In a drone's camera gimbal, this arm hangs from the pan motor and holds the roll motor behind the camera. Datum: the pan axis at that motor's lower face. The roll motor's seat faces forward, 125 mm behind the datum, with its axis 143 mm below. Both motors are 58 mm across, with M3 threads on a 20 mm square and a 10 mm lead way. Below this arm the camera sweeps up to 105 mm above the roll axis, from 80 mm ahead of the roll seat forwards. About 2 kg hangs on the roll motor, its weight some 155 mm ahead of the arm; gusts make that 50 N. Twist blurs pictures. A 3 mm lead must run protected from motor to motor. Sixty a year.

Strength is easy here: 50 N x 155 mm is 7.8 N m, about 10 MPa. Stiffness against twist decides the section. A bar 16 x 30 mm is milled out to a trough with 2 mm walls and floor, which also houses the lead. Open, it would twist easily; a 1.5 mm lid bonded over it makes a box some 75 times stiffer.

The arm runs back level from the pan motor, slopes down behind the camera's sweep, and ends upright behind the roll motor. Its ends stay solid for 38 mm, so the motor screws clamp full metal through 16 mm. Two M3 threads there hold the lid while the glue sets. The trough stops short of the motors' lead ways, so at each end the lead loops round outside and enters through a 10 mm hole in the lid. Some 60 mm of it would lie bare at the pan motor, so a braided polyester sleeve, about 4 mm across, covers the lead from one motor's lead way to the other's, both loops included. It is slid on before the lead is threaded, and shrink tube holds its ends. At the pan motor the loop is drawn up to hang at most 15 mm below the arm, which leaves 7 mm to the camera's sweep.

It is milled from 6061 plate: the trough first, while the plate is still stiff, then the outline and the rounded back from the other side. Both motor seats are cut with the outline in one clamping, which keeps the two axes true to each other; the motor holes are drilled in a jig.

The part in build123d (millimetres):

```python
"""Yaw arm. The origin lies on the roll axis, 35 mm ahead of the datum and 143 mm below it; y runs forward and z up."""

from collections import namedtuple
from build123d import *

PY = (0, 1, 0)
UP = (0, 0, 1)
SIDES = (1, -1)
CORNERS = [(1, 1), (-1, 1), (-1, -1), (1, -1)]
Bore = namedtuple("Bore", "at along d depth kind", defaults=("drill",))
PITCH = {3: 0.5, 4: 0.7, 5: 0.8, 6: 1.0, 6.35: 1.27, 8: 0.75}
CLEAR = {3: 3.4, 4: 4.5, 5: 5.5}
LEAD_IN = 0.3
RUN_OUT = 3  # pitches of drilled hole under a blind thread
ARM_Z = 638
PLATE_T, PLATE_GAP = 3, 48
CAMERA_Z = ARM_Z - 250
PAN_Y = -35  # the pan axis runs through the centre of mass of all that pans
ISOLATOR_H = 15
PAYLOAD_T = 4
RELEASE_H = 20
SPIGOT_T = 5
GIMBAL_L = 36
GIMBAL_SQUARE = 20
GIMBAL_BORE = 10
BAR_T, BAR_W, BAR_WALL, BAR_EDGE, BAR_END = 16, 30, 2, 3, 16
LID_SCREW = 34
TROUGH_END = 38  # the lead loops round the solid ends in a braided sleeve
ROLL_BACK, ROLL_SIDE, ROLL_CORNER = 124, 160, 36
YAW_KNEE, YAW_SHOULDER = 40, 75


def spot(frame, *point):
    """A point of a frame, in the part's coordinates."""
    return (frame * Pos(*point)).position


def way(frame, direction):
    return spot(frame, *direction) - frame.position


def facing(at, direction):
    return Plane(at, z_dir=direction).location


BOTTOM_Z = ARM_Z - PLATE_GAP / 2 - PLATE_T
PAYLOAD_Z = BOTTOM_Z - ISOLATOR_H - PAYLOAD_T
SPIGOT_Z = PAYLOAD_Z - RELEASE_H - SPIGOT_T
YAW_TOP = SPIGOT_Z - GIMBAL_L - CAMERA_Z
YAW_BACK = ROLL_BACK + GIMBAL_L + BAR_T
GIMBAL_POINTS = [(i * GIMBAL_SQUARE / 2, j * GIMBAL_SQUARE / 2) for i, j in CORNERS]


def motor_holes(frame, depth):
    """Four screws and the cable way at a gimbal motor's face; they run along the frame's z."""
    return [Bore(tuple(spot(frame, x, y, 0)), tuple(way(frame, UP)), d, depth)
            for (x, y), d in [*((p, CLEAR[3]) for p in GIMBAL_POINTS), ((0, 0), GIMBAL_BORE)]]


YAW_HOLES = motor_holes(Pos(0, PAN_Y, YAW_TOP - BAR_T), BAR_T) + motor_holes(facing((0, -YAW_BACK, 0), PY), BAR_T)


def drill(bores):
    tools = []
    for at, along, d, depth, kind in bores:
        r = d / 2
        wall = [(r + LEAD_IN, 0), (r, LEAD_IN), (r, depth)] if kind == "ream" else [(r, 0), (r, depth)]
        tip = depth
        if kind == "blind":
            core, floor = r - PITCH[d] / 2, depth + RUN_OUT * PITCH[d]
            wall, tip = wall + [(core, depth), (core, floor)], floor + 0.6 * core
        half = Face(Wire.make_polygon([(x, 0, z) for x, z in [(0, 0), *wall, (0, tip)]]))
        tools.append(facing(at, along) * Solid.revolve(half, 360, Axis.Z))
    add(tools, mode=Mode.SUBTRACT)


def from_ends(line, distance):
    """The two points that lie so far in from a bent line's ends."""
    return [Vector(line[end]) + (Vector(line[near]) - Vector(line[end])).normalized() * distance for end, near in ((0, 1), (-1, -2))]


def band(line, width, trim, end_r):
    """A strip along a bent centre line."""
    first, last = from_ends(line, trim)
    points = [first, *map(Vector, line[1:-1]), last]
    normals = [(b - a).normalized().cross(Vector(UP)) for a, b in zip(points, points[1:])]
    mitres = [(a + b) / (1 + a.dot(b)) for a, b in zip(normals[:1] + normals, normals + normals[-1:])]
    edges = [[p + m * s * width / 2 for p, m in zip(points, mitres)] for s in SIDES]
    with BuildSketch() as outline:
        Polygon(*edges[0], *edges[1][::-1], align=None)
        for corners, r in (([edge[i] for edge in edges for i in (0, -1)], end_r), ([p for edge in edges for p in edge[1:-1]], BAR_T)):
            fillet([outline.vertices().sort_by_distance(p)[0] for p in corners], r)
    return outline.sketch


def lid_threads(line, plane, ends):
    return [Bore(tuple(plane.from_local_coords(p + (0, 0, BAR_W / 2))), tuple(-plane.z_dir), 3, 8, "blind") for p in from_ends(line, LID_SCREW)[:ends]]


def cranked_bar(line, plane):
    """A round-backed bar that is solid at its ends, with a cable trough between them."""
    with BuildPart() as bar:
        extrude(plane * band(line, BAR_T, 0, BAR_EDGE + 0.5), BAR_W / 2, dir=plane.z_dir, both=True)
        fillet(bar.faces().sort_by(Axis((0, 0, 0), plane.z_dir))[0].edges(), BAR_EDGE)
        extrude(plane.offset(BAR_WALL - BAR_W / 2) * band(line, BAR_T - 2 * BAR_WALL, TROUGH_END, 5.2), BAR_W, dir=plane.z_dir, mode=Mode.SUBTRACT)
    return bar.part


YAW_LINE = [(PAN_Y + BAR_END, YAW_TOP - BAR_T / 2), (-YAW_SHOULDER, YAW_TOP - BAR_T / 2), (BAR_T / 2 - YAW_BACK, YAW_KNEE), (BAR_T / 2 - YAW_BACK, -BAR_END)]
ROLL_LINE = [(BAR_T / 2 - ROLL_BACK, BAR_END), (BAR_T / 2 - ROLL_BACK, ROLL_CORNER + 4 - ROLL_SIDE),
             (ROLL_CORNER + 4 - ROLL_BACK, BAR_T / 2 - ROLL_SIDE), (BAR_END, BAR_T / 2 - ROLL_SIDE)]
BARS = [(YAW_LINE, Plane.YZ, 2), (ROLL_LINE, Plane.YX, 1)]
YAW_THREADS, ROLL_THREADS = (lid_threads(*bar) for bar in BARS)

with BuildPart() as arm:
    add(cranked_bar(*BARS[0][:2]))
    drill(YAW_HOLES + YAW_THREADS)

result = arm.part
```
